Lower half of a robotic mower's sealed chassis; 60,000 a year. Datum: lawn under the axle's middle; X forward, Y left, Z up, mm.

- Cover underside at z 137.3, squeezing a soft closed-cell sponge cord of 3.5 to 2.3. Screws 4.2 at (142.5, ±24), (75, ±120.5), (−55, ±120.5), (−140, ±120.5), (−222, ±120.5), (−302, ±154.5), (−366.5, ±56).
- Two gearmotors, Ø42 × 98: axis x 0, z 102; mounts on y ±122, screws ±32 and ±16 from the axis.
- Battery 72 × 104 × 44 from below: centre x 68, top z 112. Hatch screws M4 at (42 and 94, ±66).
- Main board: z 128, screws (60 and −94, ±48).
- Deck bracket: z 152, screws (−299 and −273, ±36). The deck moves within x −308 to −127, y ±58, up to z 170; blades sweep radius 90 about x −165.
- Height shaft: Ø14, x −226, leaving upward.
- Caster stems (−294, ±116), seats z 112. Guard screws (−135 and −226, ±86), same face.
- Bumper posts: (125.5, 0), (78, ±90). Bumper springs: Ø14, on the front wall at y ±27, z 85.
- Blade motor's cable: through the vault's roof at (−248, 34), in a split grommet that seals a Ø20 hole.
- Battery socket: z 122, screws (90, 9 and 47). Hall boards, 26 × 14: screws (120, ±37) at z 76 and (−294, ±106) at z 157.
- Snatched with 180 N; water jets.

One piece has to hold every drive in line and keep water out, so it is moulded in polypropylene with 3 mm walls. The floor lies at z 64 in front, to enclose motors and battery. It steps up to z 112 behind, ahead of the blades' sweep. A vault rises to z 172 over the moving deck, and a bay and two towers rise round the battery and the caster stems. Deck and stems thus stay outside the sealed room; the bay opens into it at the battery's plug, so the hatch's gasket seals both.

A 14 mm flange puts the cover's screws outside the cord's 4 mm groove. Screws from below end in closed bosses, so their holes do not leak. Each gearmotor enters through a collar with four bosses, which one slide per side can form. The deck's bracket bears on four bosses in a grid of ribs, and two pegs place it and take a sideways blow on the disc. The height shaft runs in a long tapered sleeve that ends in a neck above the vault.

CAD program (build123d, mm):

```python
"""Chassis tub."""

import functools
import math
from collections import namedtuple
from build123d import *

WALL = 2.8                       # top shell and bumper
TUB_WALL = 3
DRAFT, RIB_DRAFT = 1.0, 0.6
SIDES = (1, -1)                  # left, right
Screw = namedtuple("Screw", "d pilot clear boss")
SMALL = Screw(2.9, 2.3, 3.4, 6.0)                            # thread-forming, for trim and boards
LARGE = Screw(4.2, 3.3, 4.7, 8.0)                            # thread-forming, for the chassis
INSERT_D = 5
CABLE_HOLE = 20
BOARD_T = 1.6
BUMPER_POSTS = [(125.5, 0), (78, 90), (78, -90)]
SHELF_Z = 56.4
PLUNGER_Y = 27
PLUNGER_Z = 85
RIM_Z, FLOOR_Z, DECK_Z, TUB_DRAFT = 135, 64, 112, 1.5
TUB_PLAN = [(134, 45, 14), (112, 112, 14), (-248, 112, 12), (-270, 146, 16), (-335, 146, 20), (-358, 111, 20)]
FLOOR_STEP = (-38, -58)
FLANGE_W, SEAL_ROOM = 14, 2.3
COVER_Z = RIM_Z + SEAL_ROOM
COVER_SCREWS = [(142.5, 24), (75, 120.5), (-55, 120.5), (-140, 120.5), (-222, 120.5), (-302, 154.5), (-366.5, 56)]
HUMP_Z = 199
VAULT, VAULT_Z = [(-120, 61, 12), (-311, 61, 8)], 172
BATTERY, BATTERY_X = (72, 104, 44), 68                       # 5S2P pack of 18650 cells
BAY_PLAY, BATTERY_PLUG = 0.7, (90, 28)
PACK_NOSE = (11, 21, 9)
SOCKET_Z = 122
SOCKET_SCREW_Y = 19
HATCH_SCREWS = [(BATTERY_X - 26, 66), (BATTERY_X + 26, 66)]
MAIN_BOARD_Z = 128
MAIN_SCREWS = [(60, 48), (-94, 48)]
HALL_BOARD, HALL_REACH = (26, 14), 10                        # the sensor lies this far from the screw
BUMP_HALL = (120, PLUNGER_Y + HALL_REACH, 76)
VAULT_GROMMET = (-248, 34)
GUARD_SCREWS = [(-135, 86), (-226, 86)]
AXLE_Z = 102
MOUNT_Y = 122
MOUNT_SCREWS = [(32, 16), (-32, 16)]
GEARBOX_D = 42
CASTER_X = -294
CASTER_Y = 116
TOWER_Z = 146
SEAT_SCREW_X = 22
LIFT_HALL = (CASTER_X, CASTER_Y - HALL_REACH, 157)
BRACKET_Z = 152
BRACKET_T = 2.5
BRACKET_SCREWS, BRACKET_PEG, BRACKET_PEG_D = [(-299, 36), (-273, 36)], (-286, 36), 4
CAM_X = -226
NECK_Z, NECK_TOP, NECK_D, CAM_SHAFT_D = HUMP_Z - TUB_WALL - 3.9, 203, 20, 14
CAM_D, CAM_DRAFT, CAM_PLAY, CAM_SLEEVE_Z = 19.4, 0.75, 0.3, 148.5    # the cam runs in a long tapered sleeve of the tub


def slope(degrees):
    return math.tan(math.radians(degrees))


def mirrored(half):
    """A whole outline from the corners on one side of v = 0."""
    return [*half, *((u, -v, r) for u, v, r in reversed(half) if v)]


def oblong(length, width, radius, u=0, v=0):
    return [(u + a * length / 2, v + b * width / 2, radius) for a, b in ((1, 1), (-1, 1), (-1, -1), (1, -1))]


def sides_of(corners, inset=0.0):
    """The lines and arcs round corners (u, v, radius), moved in by inset."""
    points = [Vector(u, v) for u, v, _ in corners]
    hand = math.copysign(1, sum(a.cross(b).Z for a, b in zip(points, points[1:] + points[:1])))
    bends = []
    for k, (point, (_, _, radius)) in enumerate(zip(points, corners)):
        before, after = (point - points[k - 1]).normalized(), (points[(k + 1) % len(points)] - point).normalized()
        turn = math.atan2(before.cross(after).Z, before.dot(after))
        middle = (before + after).normalized()
        left = Vector(-middle.Y, middle.X)
        point += left * (hand * inset / math.cos(turn / 2))
        radius = radius and max(radius - inset * hand * math.copysign(1, turn), 0.4)
        reach = radius * math.tan(abs(turn) / 2)
        bends.append((point - before * reach, point + left * math.copysign(radius / math.cos(turn / 2) - radius, turn), point + after * reach, radius))
    edges = []
    for (start, crown, end, radius), following in zip(bends, bends[1:] + bends[:1]):
        if radius:
            edges.append(Edge.make_three_point_arc(start, crown, end))
        edges.append(Edge.make_line(end, following[0]))
    return edges


def outline(corners, inset=0.0):
    return Wire(sides_of(corners, inset))


def wall_between(low, high, ruled):
    """The flat, conical or ruled face between two edges of neighbouring outlines."""
    if low.geom_type == GeomType.LINE:
        return Face(Wire.make_polygon([low @ 0, low @ 1, high @ 1, high @ 0]))
    if ruled or (high.arc_center - low.arc_center).cross(low.normal()).length > 1e-6:
        return Face.make_surface_from_curves(low, high)
    return Face.revolve(Edge.make_line(low @ 0, high @ 0), math.degrees(low.length / low.radius), Axis(low.arc_center, (low % 0).cross(low % 1)))


def stack(corners, levels, plane=Plane.XY, ruled=False):
    """One outline drawn through levels (height, inset); ruled where its corners meet a sculpted face."""
    rings = [[edge.moved(Location(plane.offset(height))) for edge in sides_of(corners, inset)] for height, inset in levels]
    walls = [wall_between(*edges, ruled) for low, high in zip(rings, rings[1:]) for edges in zip(low, high)]
    return Solid(Shell([Face(Wire(rings[0])), *walls, Face(Wire(rings[-1]))]))


def drafted(corners, foot, tip, inset=0.0, draft=DRAFT, plane=Plane.XY, ruled=False):
    """An outline drawn from foot to tip, narrowing by its draft."""
    return stack(corners, [(foot, inset), (tip, inset + abs(tip - foot) * slope(draft))], plane, ruled)


def prism(corners, start, end, plane=Plane.XY, inset=0.0):
    return Solid.extrude(plane.offset(start) * Face(outline(corners, inset)), plane.z_dir * (end - start))


def side_cut(points, y0, y1, inset=0.0):
    """A profile (x, z) drawn across the mower from y0 to y1."""
    return prism([(*p, 0)[:3] for p in points], -y0, -y1, Plane.XZ, inset)


def block(x0, x1, y0, y1, z0, z1):
    return Solid.make_box(abs(x1 - x0), abs(y1 - y0), abs(z1 - z0), Plane((min(x0, x1), min(y0, y1), min(z0, z1))))


def peg(d, foot, tip, at=(0, 0), draft=DRAFT, plane=Plane.XY):
    """A round post or hole, d across at its tip and wider by its draft at its foot."""
    length = abs(tip - foot)
    base = Plane(plane.from_local_coords((*at, foot)), plane.x_dir, plane.z_dir * math.copysign(1, tip - foot))
    return Solid.make_cone(d / 2 + length * slope(draft), d / 2, length, base) if draft else Solid.make_cylinder(d / 2, length, base)


def rod(d, start, end, at=(0, 0), plane=Plane.XY):
    return peg(d, start, end, at, 0, plane)


def pilot(screw, mouth, floor, at=(0, 0), plane=Plane.XY, shape=peg):
    """The tapered hole in which a screw forms its thread."""
    return shape(screw.pilot + 0.1 - 2 * abs(floor - mouth) * slope(RIB_DRAFT), mouth, floor, at, RIB_DRAFT, plane)


def rib(start, end, thickness, foot, tip, plane=Plane.XY):
    """A straight rib from start to end, thickness at its foot."""
    a, b = Vector(start), Vector(end)
    side = (b - a).normalized().cross(Vector(0, 0, thickness / 2))
    return drafted([(p.X, p.Y, 0) for p in (a + side, b + side, b - side, a - side)], foot, tip, 0, RIB_DRAFT, plane)


def pairs(points):
    """Each place (x, y, ...) on the left and on the right."""
    return [(x, side * y, *rest) for x, y, *rest in points for side in SIDES]


def tub_front_x(z):
    return TUB_PLAN[0][0] - (RIM_Z - z) * slope(TUB_DRAFT)


def battery_bay(grow=0.0):
    length, width, _ = BATTERY
    return oblong(length + 2 * (BAY_PLAY + grow), width + 2 * (BAY_PLAY + grow), 4 + grow, BATTERY_X)


def socket_screws():
    return [(BATTERY_PLUG[0], BATTERY_PLUG[1] + side * SOCKET_SCREW_Y) for side in SIDES]


def cam_bore(grow=0.0, foot=VAULT_Z):
    return peg(CAM_D + CAM_PLAY + 2 * grow, foot, NECK_Z - TUB_WALL + grow, (CAM_X, 0), CAM_DRAFT)


def caster_places():
    return pairs([(CASTER_X, CASTER_Y)])


@functools.cache
def tub_form(inset=0.0):
    """The tub as a solid: battery bay, deck vault and caster towers rise into it from below."""
    body = drafted(mirrored(TUB_PLAN), RIM_Z + 10 * inset, FLOOR_Z + inset, inset - 10 * inset * slope(TUB_DRAFT), TUB_DRAFT)
    low, high = FLOOR_STEP
    step = side_cut([(low + 10, FLOOR_Z - 24), (high, DECK_Z, 8), (-420, DECK_Z), (-420, FLOOR_Z - 24)], -200, 200, -inset)
    vault = drafted(mirrored(VAULT), DECK_Z - 5, VAULT_Z + inset, -inset, TUB_DRAFT) + cam_bore(inset)
    bay = drafted(battery_bay(inset), FLOOR_Z - 5, DECK_Z + inset, -1, TUB_DRAFT)
    towers = [peg(22 + 2 * inset, DECK_Z - 5, TOWER_Z + inset, at, TUB_DRAFT) for at in caster_places()]
    return body - step, [vault, bay, *towers]


def drive_plane(side):
    """Z points out along the axle from the face that the drive mount bears on."""
    return Plane((0, side * MOUNT_Y, AXLE_Z), (1, 0, 0), (0, side, 0))


def blind_screws():
    """Screws that enter the tub from below, each in a closed boss: (x, y, z of the face)."""
    seats = [(x + way * SEAT_SCREW_X, y) for x, y in caster_places() for way in SIDES]
    return [(x, y, DECK_Z) for x, y in seats + pairs(GUARD_SCREWS)]


def board_bosses():
    """Bosses of the boards and the battery's socket inside the tub: (x, y, foot, top)."""
    return [*((x, y, DECK_Z + TUB_WALL, MAIN_BOARD_Z) for x, y in pairs(MAIN_SCREWS)),
            *((x, y, DECK_Z + TUB_WALL, SOCKET_Z) for x, y in socket_screws()),
            *((x, y, FLOOR_Z + TUB_WALL, z) for x, y, z in pairs([BUMP_HALL])),
            *((x, y, TOWER_Z + TUB_WALL, z) for x, y, z in pairs([LIFT_HALL]))]


def hall_pegs():
    """Two pegs beside each Hall board keep it from turning on its screw: (x, y, foot, top)."""
    aside, (bump_x, bump_y, bump_z), (lift_x, lift_y, lift_z) = HALL_BOARD[1] / 2 + 1.7, BUMP_HALL, LIFT_HALL
    return pairs([*((bump_x - aside, bump_y + way * HALL_REACH, FLOOR_Z + TUB_WALL, bump_z) for way in SIDES),
                  *((lift_x + way * aside, lift_y + HALL_REACH, TOWER_Z + TUB_WALL, lift_z) for way in SIDES)])


def bracket_seat():
    """Four bosses in a grid of ribs under the vault's roof, and two pegs that place the bracket and take a blow on the disc."""
    rear, width = VAULT[1][:2]
    x, y = BRACKET_SCREWS[-1]
    ribs = [*(((rear, side * y), (x, side * y)) for side in SIDES), *(((x, -width), (x, width)) for x, _ in BRACKET_SCREWS)]
    return [*(rib(*ends, 2.6, VAULT_Z + 1, BRACKET_Z) for ends in ribs),
            *(peg(LARGE.boss, VAULT_Z + 1, BRACKET_Z, at) for at in pairs(BRACKET_SCREWS)),
            *(peg(BRACKET_PEG_D - 0.2, VAULT_Z + 1, BRACKET_Z - BRACKET_T, at, RIB_DRAFT) for at in pairs([BRACKET_PEG]))]


plan = mirrored(TUB_PLAN)
(outside, hollows), (room, humps) = tub_form(), tub_form(TUB_WALL)
wall_z = TUB_PLAN[1][1] - 2.5 - MOUNT_Y
with BuildPart() as tub:
    add(outside)
    add(stack(plan, [(RIM_Z - 3.4, 1), (RIM_Z - 3, -FLANGE_W), (RIM_Z, 0.1 - FLANGE_W)]))
    add(drafted(plan, RIM_Z, COVER_Z, -4.6))
    add(room, mode=Mode.SUBTRACT)
    add(stack(plan, [(RIM_Z, -2.9), (COVER_Z + 1, -3)]) - stack(plan, [(RIM_Z, 1.1), (COVER_Z + 1, 1.2)]), mode=Mode.SUBTRACT)     # seal groove
    add([hump - block(-450, 200, -200, 200, 0, (DECK_Z if hump.center().X < 0 else FLOOR_Z) + 1) for hump in humps])
    add(hollows, mode=Mode.SUBTRACT)
    # Drive collars, each with four screw bosses.
    for plane in map(drive_plane, SIDES):
        add([peg(GEARBOX_D + 9, wall_z, 0, plane=plane), *(peg(LARGE.boss, wall_z, 0, at, plane=plane) for at in pairs(MOUNT_SCREWS))])
        add([peg(GEARBOX_D + 0.4, 0, -18, draft=RIB_DRAFT, plane=plane), rod(GEARBOX_D + 6, 1, -1.9, plane=plane), *(pilot(LARGE, 1, -11.5, at, plane) for at in pairs(MOUNT_SCREWS))], mode=Mode.SUBTRACT)
    add([*(peg(LARGE.boss, RIM_Z - 2, RIM_Z - 14, at) for at in pairs(COVER_SCREWS)),
         *(peg(LARGE.boss, RIM_Z - 1, COVER_Z, at) for at in pairs(COVER_SCREWS)),
         *(peg(LARGE.boss, z + 2, z + 14, (x, y)) for x, y, z in blind_screws()),
         *(peg(9, FLOOR_Z + 2, FLOOR_Z + 11, at) for at in pairs(HATCH_SCREWS)),
         *(peg(SMALL.boss, foot - 1, top, (x, y)) for x, y, foot, top in board_bosses()),
         *(peg(3, foot - 1, top + BOARD_T, (x, y)) for x, y, foot, top in hall_pegs()),
         *bracket_seat(), peg(CAM_D + 6, VAULT_Z + 1, CAM_SLEEVE_Z, (CAM_X, 0), RIB_DRAFT) - cam_bore(0, CAM_SLEEVE_Z - 1),
         *(peg(12.4, FLOOR_Z + 1, SHELF_Z + WALL + 0.6, at) + peg(LARGE.boss, SHELF_Z + 4, SHELF_Z - 0.3, at) + peg(LARGE.boss, FLOOR_Z + 1, FLOOR_Z + 6.5, at) for at in BUMPER_POSTS),
         *(rib((tub_front_x(RIM_Z) - 3, side * (PLUNGER_Y + way * 9)), (tub_front_x(RIM_Z) + 2.5, side * (PLUNGER_Y + way * 9)), 2.4, RIM_Z - 2, PLUNGER_Z - 7) - room for side in SIDES for way in SIDES),
         peg(NECK_D, NECK_Z - 1, NECK_TOP, (CAM_X, 0))])
    add([*(pilot(LARGE, COVER_Z + 1, RIM_Z - 12, at) for at in pairs(COVER_SCREWS)),
         *(pilot(LARGE, z - 1, z + 12, (x, y)) for x, y, z in blind_screws()),
         *(rod(INSERT_D, FLOOR_Z - 1, FLOOR_Z + 8.5, at) for at in pairs(HATCH_SCREWS)),
         *(pilot(SMALL, top + 1, foot - 0.6, (x, y)) for x, y, foot, top in board_bosses()),
         *(pilot(LARGE, BRACKET_Z - 1, VAULT_Z, at) for at in pairs(BRACKET_SCREWS)),
         *(pilot(LARGE, SHELF_Z - 0.3, FLOOR_Z + 4.6, at) for at in BUMPER_POSTS),
         peg(CAM_SHAFT_D + 0.4, NECK_Z - 4, NECK_TOP + 0.1, (CAM_X, 0), RIB_DRAFT),
         rod(CABLE_HOLE, VAULT_Z - 1, VAULT_Z + 4, VAULT_GROMMET),
         drafted(oblong(*PACK_NOSE[:2], 1, *BATTERY_PLUG), DECK_Z - 1, DECK_Z + 4, -1.5)], mode=Mode.SUBTRACT)

result = tub.part
```
